- Takes drive from a small DC motor's pinion and hands it to the next gear, 7:1 down at its input.
- 200,000 needed each year.
- Datum: 5 mm fixed steel pin; z = 0 on the rear thrust boss, which has radius 4.3 and stands 3.5 mm above the housing floor. Front thrust boss at z 11.5; about 0.4 mm of float.
- Motor pinion: steel, 10 teeth, module 0.7, 20 degrees, shift +0.4, centres 28 mm, z −4.5 to 2.5; backlash 0.14.
- Next wheel: PA6, 41 teeth, module 1.25, 25 degrees, shift −0.2, centres 32.5 mm, z 3.3 to 10.3; backlash 0.25. A boss of radius 4.4 stands on that axis.
- The two mating axes lie 30 degrees apart.
- 0.6 N m at stall, 2,290 rpm free, reversing.
- Greased; outdoor damp.

The 0.7 module teeth have only 0.14 mm of backlash, so swelling would jam them. Acetal takes up little water and holds that size.

Wheel and pinion are one shot. The wheel has 70 teeth and a tip radius of 24.9 mm, which clears the next axis's boss by 3.2 mm. Its 5 mm face lies from z −2.5 to 2.5, so it sits round the rear boss. The hub's thrust face lies 2.7 mm inside the wheel's back, to let that boss in. The fine teeth have no draft, so they bear across the full face.

The 11-tooth pinion is 8.3 mm long and covers the next wheel's 7 mm. It carries 0.6/0.0069 = 87 N at stall and is solid down to the 5.2 mm bore.

A 2.2 mm web, six ribs and a 2.6 mm rim keep the wheel even in section. Three gates on its back feed the ring under the pinion, in dimples clear of the thrust face.

CAD program (CadQuery, mm):

```python
"""First gear. Here z = 0 is the wheel's back, which is z = -2.5 in the brief; +Z points the same way, toward the pinion."""

import math
import cadquery as cq


def polar(radius, angle, centre=(0, 0)):
    return centre[0] + radius * math.cos(math.radians(angle)), centre[1] + radius * math.sin(math.radians(angle))


def lean(height, angle):
    return height * math.tan(math.radians(angle))


class Stage:
    def __init__(self, module, pinion, wheel, pressure, shift, addendum, dedendum, backlash, gain, draft):
        self.module, self.pinion, self.wheel, self.pressure, self.shift = module, pinion, wheel, pressure, shift
        self.addendum, self.dedendum, self.backlash, self.gain, self.draft = addendum, dedendum, backlash, gain, draft


WALL = 2.2
RIB = 1.3
FINE_DRAFT = 0.6  # the 11-tooth pinion and the gate posts
POCKET_DRAFT = 1.5
ROOT_R = 0.55  # in inside corners
LEAD_IN = 0.4
POCKET_CORNER = 0.9
MOTOR_STAGE = Stage(module=0.7, pinion=10, wheel=70, pressure=20, shift=0.4, addendum=1, dedendum=1.35, backlash=0.14, gain=0.07, draft=0)
MIDDLE_STAGE = Stage(module=1.25, pinion=11, wheel=41, pressure=25, shift=0.2, addendum=0.9, dedendum=1.3, backlash=0.25, gain=-0.05, draft=FINE_DRAFT)
WHEEL_ADDENDUM = 1  # modules
MOTOR_BEARING = 120  # the way from the first pin to the motor
PIN_D = 5
GEAR_PLAY = 0.2
BOSS_R = 4
FIRST_Z = 1
HUB_PROUD = 0.5
LAYER_GAP = 0.8
FIRST_FACE = 5
SECOND_FACE = 7
SECOND_Z = FIRST_Z + FIRST_FACE + LAYER_GAP
OUTPUT_Z = SECOND_Z + SECOND_FACE + LAYER_GAP
FIRST_TOP = OUTPUT_Z - LAYER_GAP + HUB_PROUD
HUB_R, RIM, WEB_RING, PINION_LAND, GEAR_RIBS = 4.4, 2.6, 1.8, 0.7, 6
FIRST_HUB_SUNK = 3.2
BOSS_ROOM = 1
BORE_LAND = 15  # the longest that two cores form without draft
GATES, GATE_D, GATE_POST_D, DIMPLE_D, DIMPLE_H = 3, 1.5, 4, 3, 0.6  # on the back of each wheel


def tip_and_root(stage, pinion):
    module, count = stage.module, stage.pinion if pinion else stage.wheel
    shift, addendum = (stage.shift, stage.addendum) if pinion else (-stage.shift, WHEEL_ADDENDUM)
    return module * (count / 2 + shift + addendum), module * (count / 2 + shift - stage.dedendum)


def tooth_outline(stage, pinion, facing, z=0.0, inset=0.0):
    """Involute teeth with full round roots. A pinion turns a tooth, a wheel a gap, toward the angle facing."""
    module, count, backlash = stage.module, stage.pinion if pinion else stage.wheel, stage.backlash
    pressure, step = math.radians(stage.pressure), 360 / count
    pitch_r = module * count / 2
    base_r = pitch_r * math.cos(pressure)
    tip_r, root_r = (radius - inset for radius in tip_and_root(stage, pinion))
    thickness = (module * math.pi - backlash) / 2 + (1 if pinion else -1) * (2 * stage.shift * module * math.tan(pressure) + stage.gain)

    def roll(radius):
        return math.acos(min(base_r / radius, 1))

    def half_angle(radius):
        return math.degrees(thickness / (2 * pitch_r) - inset / base_r + math.tan(pressure) - pressure - math.tan(roll(radius)) + roll(radius))

    def root_under(radius):
        """The bottom of the round that leaves both flanks of a gap at that radius, tangent to them."""
        gap = math.radians(step / 2 - half_angle(radius))
        return radius * (math.cos(gap) - math.sin(gap) * math.tan(math.pi / 4 - (gap + roll(radius)) / 2))

    foot_r = min((root_r + module * k / 200 for k in range(200)), key=lambda radius: abs(root_under(radius) - root_r))
    radii = [foot_r + (tip_r - foot_r) * (k / 4) ** 1.5 for k in range(5)]
    first = facing if pinion else facing + step / 2
    outline = cq.Workplane("XY", origin=(0, 0, z)).moveTo(*polar(foot_r, first - half_angle(foot_r)))
    for k in range(count):
        turn = first + k * step
        rising = [polar(radius, turn - half_angle(radius)) for radius in radii]
        falling = [polar(radius, turn + half_angle(radius)) for radius in reversed(radii)]
        outline = (
            outline.spline(rising[1:], includeCurrent=True)
            .threePointArc(polar(tip_r, turn), falling[0])
            .spline(falling[1:], includeCurrent=True)
            .threePointArc(polar(root_r, turn + step / 2), polar(foot_r, turn + step - half_angle(foot_r)))
        )
    return outline.close()


def toothed_disc(stage, pinion, facing, bottom, top):
    """Pinions narrow upward and wheels downward, so that drafted flanks meet along their whole width."""
    inset = lean((top - bottom) / 2, stage.draft) * (1 if pinion else -1)
    if inset:
        ends = [tooth_outline(stage, pinion, facing, bottom, -inset).val(), tooth_outline(stage, pinion, facing, top, inset).val()]
        return cq.Workplane(obj=cq.Solid.makeLoft(ends, True))
    return tooth_outline(stage, pinion, facing, bottom).extrude(top - bottom)


def sector(inner, outer, z, inset, ribs):
    """The room between two neighbouring ribs of a wheel."""
    inner, outer, side, span = inner + inset, outer - inset, RIB / 2 + inset, 360 / ribs
    near, far = (math.degrees(math.asin(side / radius)) for radius in (inner, outer))
    room = (
        cq.Workplane("XY", origin=(0, 0, z))
        .moveTo(*polar(inner, near))
        .lineTo(*polar(outer, far))
        .threePointArc(polar(outer, span / 2), polar(outer, span - far))
        .lineTo(*polar(inner, span - near))
        .threePointArc(polar(inner, span / 2), polar(inner, near))
        .close()
        .val()
    )
    return room.fillet2D(POCKET_CORNER - inset, room.Vertices())


def pockets(inner, outer, z, depth, ribs=GEAR_RIBS, draft=POCKET_DRAFT):
    """The ring of pockets between a wheel's ribs, open at z."""
    ends = [sector(inner, outer, z, 0, ribs), sector(inner, outer, z + depth, lean(depth, draft), ribs)]
    pocket = cq.Workplane(obj=cq.Solid.makeLoft(ends, True)).edges(">Z").fillet(ROOT_R).val()
    return cq.Workplane("XY").polarArray(0, 0, 360, ribs).eachpoint(lambda loc: pocket.moved(loc))


def web_radii(wheel_stage, pinion_stage):
    """Where a compound gear's web leaves the ring under its pinion, and where it meets the rim."""
    return tip_and_root(pinion_stage, True)[0] + PINION_LAND, tip_and_root(wheel_stage, False)[1] - RIM


def gate_radius(wheel_stage, pinion_stage):
    """A compound gear is fed through the ring under its pinion."""
    return web_radii(wheel_stage, pinion_stage)[0] - WEB_RING / 2


def gate_posts(radius, height):
    """Posts on the ribs, clear of every running face, and a dimple in each that hides the gate's pip even at its longest"""
    post = cq.Solid.makeCone(GATE_POST_D / 2, GATE_POST_D / 2 + lean(height, FINE_DRAFT), height)
    dimple = cq.Solid.makeCone(DIMPLE_D / 2, DIMPLE_D / 2 - DIMPLE_H / 3, DIMPLE_H).cut(cq.Solid.makeCylinder(GATE_D / 2, DIMPLE_H))
    places = cq.Workplane("XY").polarArray(radius, 0, 360, GATES)
    return places.eachpoint(lambda loc: post.moved(loc)), places.eachpoint(lambda loc: dimple.moved(loc))


def compound_gear(wheel_stage, wheel_facing, face, pinion_stage, height, sunk):
    """A ribbed wheel on z = 0 with the next stage's solid pinion on top, whose tooth faces +Y"""
    ring, rim = web_radii(wheel_stage, pinion_stage)
    recess, bore = (face - WALL) / 2, (PIN_D + GEAR_PLAY) / 2
    bottom, top = sunk - HUB_PROUD, height + HUB_PROUD
    land_z = max(bottom + LEAD_IN, top - BORE_LAND)
    gear = toothed_disc(wheel_stage, False, wheel_facing, 0, face)
    # The web lies in the middle, and is cored out under the pinion
    back = pockets(ring, rim, 0, recess)
    gear = gear.cut(back).cut(back.mirror("XY", (0, 0, face / 2)))
    gear = gear.cut(pockets(HUB_R, ring - WEB_RING, 0, face - WALL))
    gear = gear.cut(cq.Workplane(obj=cq.Solid.makeCone(HUB_R + BOSS_ROOM + lean(sunk, POCKET_DRAFT), HUB_R + BOSS_ROOM, sunk)))
    posts, dimples = gate_posts(gate_radius(wheel_stage, pinion_stage), face - WALL)
    gear = gear.union(posts).cut(dimples)
    gear = gear.union(toothed_disc(pinion_stage, True, 90, face, height))
    # Thrust faces, and the bore: a short lead-in at the back, then straight to the front
    for z in (bottom, height):
        gear = gear.union(cq.Workplane("XY", origin=(0, 0, z)).circle(BOSS_R).extrude(HUB_PROUD))
    pin_room = (
        cq.Workplane("XZ")
        .polyline([(0, bottom), (bore + LEAD_IN, bottom), (bore, land_z), (bore, top), (0, top)])
        .close()
        .revolve(360, (0, 0, 0), (0, 1, 0))
    )
    return gear.cut(pin_room)


result = compound_gear(MOTOR_STAGE, MOTOR_BEARING, FIRST_FACE, MIDDLE_STAGE, FIRST_TOP - FIRST_Z, FIRST_HUB_SUNK)
```
